An underwater robot trims its pitch by moving the battery carriage along a stainless M4 x 0.7 screw. The nut that couples the two is yours.

It mounts on the carriage's rear face. There the printed carriage has a 6.5 mm hole right through 12 mm of material, and a 1.7 mm pilot hole 6 mm to each side, level with it. The screw's true position can differ a little from the hole's, and the nut must not force it. With the carriage fully forward, the screw ends 5 mm ahead of the carriage's rear face, inside the hole.

At the end of the stroke a fixed round boss, 12 mm across, comes right up to the carriage's rear face. Its axis is 13.5 mm below the screw's. Behind the face there is 4.5 mm of room for the nut and whatever holds it.

The screw turns at 150 rpm and normally pushes or pulls 20 N, or 110 N if the motor stalls. The place is dry, and the nut should run for years without care. 40 a year.

Stainless on stainless would gall, so the nut is phosphor bronze. It is turned, tapped and parted from bar in one go, which keeps thread and flange square.

The barrel is 6 mm in diameter and 10 long. It has 0.25 mm round it in the 6.5 mm hole, and the fixing screws have 0.1 mm round them in the flange, so the nut can shift 0.1 mm any way to line up with its screw before it is fastened. With the flange the thread is 12 mm long, about 17 turns. With the carriage fully forward the screw fills only 7 mm of it, 10 turns, and a stall's 110 N is nothing even to those.

The flange is 2 mm thick and 17 across, with two 2.4 mm holes for tapping screws at 6 mm. Heads of 1.8 mm bring the total to 3.8 mm, inside the room.

A full round flange would reach 8.5 mm down, and the boss begins 7.5 mm below the screw. So the flange is milled to 8 mm across flats, which leaves 3.5 mm between them.

CAD program (CadQuery, mm):

```python
"""Trim nut. z = 0 is the carriage's rear face; z points aft along the screw, and y up."""

import cadquery as cq

NUT_D, NUT_L, NUT_FLANGE, NUT_FLATS, NUT_HOLES = 6, 10, (17, 2), 8, [(6, 0), (-6, 0)]
TAPPING_CLEAR = 2.4


def about_z(profile):
    """Half section of a round piece from (along, radius) points."""
    return cq.Workplane("XZ").polyline([(r, z) for z, r in profile]).close()


NUT = [(NUT_FLANGE[1], 2), (NUT_FLANGE[1], NUT_FLANGE[0] / 2), (0, NUT_FLANGE[0] / 2), (0, NUT_D / 2), (0.3 - NUT_L, NUT_D / 2), (-NUT_L, NUT_D / 2 - 0.3), (-NUT_L, 2)]

nut = (
    about_z(NUT)
    .revolve(360, (0, 0, 0), (0, 1, 0))
    .intersect(cq.Workplane("XY").box(NUT_FLANGE[0] + 1, NUT_FLATS, 3 * NUT_L))
    .copyWorkplane(cq.Workplane("XY", origin=(0, 0, NUT_FLANGE[1])))
    .pushPoints(NUT_HOLES)
    .hole(TAPPING_CLEAR)
)

result = nut
```
